Design the spring that touches one blade of an RJ45 plug and leads its current to a circuit board. Four are used in each jack, so 4,000,000 a year. Datum: lower edge of the jack's face, y rearward, z up, mm.

- Plug: its blade comes from the front and bears from above at about y 7.5. The spring must press with at least 0.98 N, at 13 to 24 degrees to the plug's travel, for 750 matings. Width 0.45 to 0.5; neighbours at 1.02 pitch.
- Carrier: the spring is pushed on from the front, round a web at z 3.6 to 4.6 whose nose is at y 2.1. A groove 0.46 wide, with its ceiling at z 3.3, grips it from y 7.2 to 8.6.
- Front wall of the housing: y 1.25.
- Comb: a slot 0.58 wide near y 10.5, with a roof at z 8.24 to hold the tip down.
- Board: 0.8 hole at y 9.8, from z 2.5 down to 1.5, soldered.
- Current 1.5 A. Cost matters more than the last bit of spring.

Phosphor bronze C52400, with 900 MPa proof stress, costs less than beryllium copper and is just strong enough. At 1.7 N, the highest force I expect, the blade acts 5.9 mm behind the loop's front: 1.7 x 5.9 / 0.0128 = 780 MPa. The inside of the loop sees about 15% more, so there is no reserve at the worst tolerance.

The strip is 0.48 x 0.4, blanked, bent in one plane and plated, with hard gold only where the blade wipes. The loop's mid-radius is 1.0, which leaves 0.8 inside: two thicknesses, so the bend doesn't crack.

Held under the comb, the arm has two runs, 3.2 long at 12 degrees and 5.3 at 25. The blade meets the steeper run and presses it down to about 15 degrees. The comb's roof holds the arm 3.5 degrees below its free position, so force is there from first touch. The tail ends 0.3 below the board for soldering.

CAD program (CadQuery, mm):

```python
"""Short spring contact, drawn as the comb holds it.

Don't bend it to this shape: open the loop by 3.5 degrees more, so that the free arm's runs stand at 15.5 and 28.5 degrees.
"""

import math

import cadquery as cq

TAIL_Y = (9.8, 11.6)
TAIL_Z = 1.2
STRIP_W = 0.48
STRIP_T = 0.4
LOOP_Y, LOOP_Z, LOOP_R = 2.6, 4.1, 1.0
ARM = [(12, 3.2), (25, 5.3)]  # angle and length of two runs, so that a plug meets the second at 15 degrees with 1.0 to 1.7 N
LEG_Z = LOOP_Z - LOOP_R
SIDE = "YZ"
tail_y = TAIL_Y[0]

(low, first), (steep, second) = ARM
low_sin, low_cos = math.sin(math.radians(low)), math.cos(math.radians(low))
steep_sin, steep_cos = math.sin(math.radians(steep)), math.cos(math.radians(steep))

path = (
    cq.Workplane(SIDE)
    .moveTo(tail_y, TAIL_Z)
    .lineTo(tail_y, LEG_Z - LOOP_R)
    .tangentArcPoint((-LOOP_R, LOOP_R))
    .lineTo(LOOP_Y, LEG_Z)
    .tangentArcPoint((-LOOP_R * low_sin, LOOP_R * (1 + low_cos)))
    .polarLine(first, low)
    .tangentArcPoint((LOOP_R * (steep_sin - low_sin), LOOP_R * (low_cos - steep_cos)))
    .polarLine(second, steep)
)

result = (
    cq.Workplane("XY", origin=(0, tail_y, TAIL_Z))
    .rect(STRIP_W, STRIP_T)
    .sweep(path)
)
```
